- Arm of a spraying drone, from the folding joint to the motor.
- Datum: the rotor's axis, x outward along the arm.
- Joint: a socket of 40.1 bore, from its stop at x = -433 to its mouth at -382. The arm is glued in; two M3 screws also enter from the sides at x = -413.
- Motor unit: clamps of 40 bore at x = ±34. An M4 screw tip comes up through each from below and should stop the unit turning.
- Four leads pass the top wall at x = -14, in a rubber liner of 20 outside.
- An 8 mm spray hose leaves downward at x = 0.
- A lamp plug closes the outer end at x = 50.
- Hose and leads run inside, with slack for folding.
- Rotor lift: up to 152 N at x = 0. Wet inside and out.
- 1,200 a year, to a tight cost limit.

At the socket's mouth the lift gives 152 N x 382 mm = 58 N m. A 40 x 1.5 mm tube has 1683 mm³ and bears 35 MPa, so stiffness and inside room matter more than strength. In aluminium the tip rises about 1.2 mm, and a 37 mm bore holds the hose and the slack leads. Carbon would be lighter, but the cost limit favours stock 7075-T6, sawn to 483 mm, drilled in a jig and then anodised, bore and hole edges too, because bare 7075 pits in the spray.

The large holes lie between the two clamps. There each clamp brings only 76 N, so the moment at the 20 mm lead hole is 76 N x 48 mm = 3.6 N m.

The hose's hole is 12 mm for an 8 mm hose, at the bottom, so that water in the arm can run out. Two 4.2 mm holes at x = ±34 take the screw tips that key the motor unit upright. Two 3.4 mm holes in the sides admit the M3 screws.

The model, in CadQuery:

```python
"""Centre tube."""

import cadquery as cq

CLEAR = {3: 3.4, 4: 4.5, 5: 5.5, 6: 6.6}  # ISO 273 medium clearance holes
ARM_D, ARM_WALL = 40, 1.5
CENTRE_REACH = 478  # hinge to rotor
LOCK_TRAVEL = 31
TUBE_SEAT = 45
SLEEVE_START = -19
SLEEVE_L = 50
TUBE_END = 50
LEAD_X = -14
LEAD_D = 20
HOSE_HOLE_D = 12
STRAP_X = 34

TUBE_START = TUBE_SEAT - CENTRE_REACH

SLEEVE_END = SLEEVE_START + SLEEVE_L
SOCKET_SCREW_X = SLEEVE_END + LOCK_TRAVEL + 2.75  # from the folding joint's parting face, at x = -478; the M3 screws' heads stop the joint's locking sleeve

tube = (
    cq.Workplane("YZ", origin=(TUBE_START, 0, 0))
    .circle(ARM_D / 2)
    .circle(ARM_D / 2 - ARM_WALL)
    .extrude(TUBE_END - TUBE_START)
)

lead_hole = cq.Workplane("XY").moveTo(LEAD_X, 0).circle(LEAD_D / 2).extrude(ARM_D)
hose_hole = cq.Workplane("XY").circle(HOSE_HOLE_D / 2).extrude(-ARM_D)
strap_holes = (
    cq.Workplane("XY")
    .pushPoints([(STRAP_X, 0), (-STRAP_X, 0)])
    .circle(4.2 / 2)
    .extrude(-ARM_D)
)
screw_holes = (
    cq.Workplane("XZ")
    .moveTo(TUBE_START - TUBE_SEAT + SOCKET_SCREW_X, 0)
    .circle(CLEAR[3] / 2)
    .extrude(ARM_D, both=True)
)

result = tube.cut(lead_hole).cut(hose_hole).cut(strap_holes).cut(screw_holes)
```
